- Keeps whatever falls between conveyor rollers out of the lift below.
- Datum: middle of the deck plate's top face; x along the vehicle, y across.
- Deck plate: 8 mm aluminium, can be tapped. Its two openings run from x = −300 to −40 and from 0 to 255, both from y = −180 to 180.
- The undersides of the rollers are 6 mm above the deck. The rollers are 50 mm thick, run along x at y = ±35, ±105, ±175, ±245 and ±315, and can be lifted out once the guide strips and the belt cover above them are off.
- Feet of guide posts stand on the deck from x = 274 forward and from x = −334 rearward, at y = ±70.
- Heads of M6 deck screws, 10.5 mm across, stand on the deck at x = −250, 82 and 278, y = ±206.5.
- Load: dropped labels, screws and drips; nobody stands on it.
- It must come off for service. 100 a year.

One flat sheet over both openings is enough, since nothing heavy lands on it. It is laser-cut from 1.5 mm aluminium and powder-coated, with no bends.

The height decides the thickness and the screws. The sheet takes 1.5 of the 6 mm, and a low M4 button head another 2.2, which leaves 2.3 mm under the rollers.

The sheet measures 575 x 394 mm. It laps the openings by 10 mm at the ends, which keeps it 9 mm clear of the front guide feet, and by 17 mm at the sides, which keeps it 4.25 mm clear of the deck screws' heads. The six screws go into these wider side laps, 9 mm from the openings' edges. The middle pair lies level with the bar between the two openings. All six lie under rollers, so the sheet comes off only after the guide strips and the belt cover have been removed and the six rollers above it lifted out.

Corners have 10 mm radii, so they do not catch a sleeve or a cloth during cleaning.

CAD program (CadQuery, mm):

```python
"""Drip sheet. The origin is on the floor, 424 below the brief's datum."""

import cadquery as cq

DECK_TOP = 424
SHEET = 1.5
DECK_WINDOWS, DECK_WINDOW_Y = ((-300, -40), (0, 255)), 180
DRIP_SCREWS = [(x, s * (DECK_WINDOW_Y + 9)) for x in (-260, -20, 220) for s in (-1, 1)]
CLEAR = {3: 3.4, 4: 4.5, 5: 5.5, 6: 6.6, 8: 9, 10: 11}

rear, front = DECK_WINDOWS[0][0] - 10, DECK_WINDOWS[1][1] + 10
sheet = (
    cq.Workplane("XY", origin=(0, 0, DECK_TOP))
    .center((rear + front) / 2, 0)
    .rect(front - rear, 2 * (DECK_WINDOW_Y + 17))
    .extrude(SHEET)
    .edges("|Z")
    .fillet(10)
)
screw_holes = (
    cq.Workplane("XY", origin=(0, 0, DECK_TOP))
    .pushPoints(DRIP_SCREWS)
    .circle(CLEAR[4] / 2)
    .extrude(SHEET)
)

result = sheet.cut(screw_holes)
```
